When a robot arm's control fails, its base axis may run into the end stop. A steel tooth on the turning part then strikes a fixed steel post, 89 mm from the axis. This part cushions the blow from either side.

- Post: 4 mm wide, 21 mm long along the radius, corners of 1 mm, 8 mm high.
- Below the post is a wider steel neck. Its flanks lie 8.3 mm either side of the centreline at 89 mm radius and run along radial lines. The tooth must reach the neck after 2 to 3 mm of cushioned travel.
- The tooth's flanks are radial too, 21 mm long, and cover the post's full height.
- Turning parts pass 9 mm above the neck.
- Energy: 6.2 J a blow, with no lasting damage.
- It must stay on without screws or glue, in oil mist.
- One per arm, 300 a year.

Stopping 6.2 J within 2.5 mm takes an average force of 2.5 kN. Over a contact of about 8 × 21 mm that is 15 MPa, too much for soft rubber, so I choose polyurethane of 60 Shore D.

The part is a collar round the post, so one piece serves both directions. At mid-length its flanks stand 10.8 mm from the centreline, 2.5 mm proud of the neck. About 8.8 mm of material lies beside the post, and it is compressed by 29% when steel takes over. The flanks widen outward along radial lines, so the tooth lands flat on them.

The opening is 0.15 mm smaller than the post all round, and the stretched collar holds itself. It is 8 mm high, like the post, which leaves 1 mm under the turning parts. A plain prism with one opening needs only a simple plate mould.

The model, in CadQuery:

```python
"""J1 buffer. A collar stretched over the post of the pedestal's stop block; the block's neck ends its stroke at 2.5 mm."""

import cadquery as cq

J1_STOP_TOOTH, J1_STOP_HIGH = (2, 19, 1), 8  # width and length between corner centres, corner radius
J1_BUFFER, BUFFER_GRIP = [(10.1, 11), (-10.1, 11), (-7.4, -11), (7.4, -11)], 0.15
BUFFER_RADIUS = 2

width, length, radius = J1_STOP_TOOTH
tooth = cq.Workplane("XY").rect(width, length).offset2D(radius - BUFFER_GRIP).extrude(J1_STOP_HIGH)

buffer = (
    cq.Workplane("XY")
    .polyline(J1_BUFFER)
    .close()
    .offset2D(BUFFER_RADIUS)
    .extrude(J1_STOP_HIGH)
    .cut(tooth)
)

result = buffer
```
